When a hitch rail is bolted to a corrugated pickup bed, each bolt crosses a groove about 8 mm deep, and tightening it would crush the thin floor. We need a piece that fills the groove under the rail's flange and carries the bolt's 39 kN clamping force. The flange's flat is about 30 mm wide, with the bolt near its middle. The bolt has a 12.9 mm square neck that reaches 1.7 mm below the flange. The piece should go in from the side, under a rail that is already in place. Water and salt collect in the groove. Volume is 200,000 a year.

At 200,000 a year this should be a single press job, so it is notched and cropped from 25.4 × 8 mm mild steel strip, tumbled and zinc plated. The thickness matches the groove, and the 25.4 mm width stays on the flange's flat.

The piece is 50.8 mm long, and the notch opens on a long side so that it slides in round the bolt. The notch is 14 mm wide to pass the square neck, and 17.3 mm deep, leaving 8.1 mm of steel behind it.

Its end is square with 1.5 mm corners, so the neck goes right home and the bolt stands about 2 mm off the spacer's centre line. A fully round end of the same depth would stop the neck about 6 mm off, and the clamping force would bear mostly on one edge.

Over the whole face the pressure is 39,000 / 1,048 = 37 MPa.

CAD program (FreeCAD, mm):

```python
"""U spacer."""

import FreeCAD as App
import Part
from FreeCAD import Vector

SQUARE = 14
SPACER_L, SPACER_W, SPACER_T = 50.8, 25.4, 8  # 2 x 1 in: fills a corrugation of the bed
NOTCH_W, NOTCH_DEPTH, NOTCH_R = SQUARE, 17.3, 1.5  # square-ended, to go right home round the neck of a carriage bolt

notch = Part.makeBox(
    NOTCH_W, 2 * NOTCH_DEPTH, SPACER_T, Vector(-NOTCH_W / 2, SPACER_W / 2 - NOTCH_DEPTH, 0)
)
upright = [e for e in notch.Edges if e.BoundBox.ZLength > SPACER_T / 2]
notch = notch.makeFillet(NOTCH_R, upright)

spacer = Part.makeBox(SPACER_L, SPACER_W, SPACER_T, Vector(-SPACER_L / 2, -SPACER_W / 2, 0))

result = spacer.cut(notch)
Part.show(result)
```
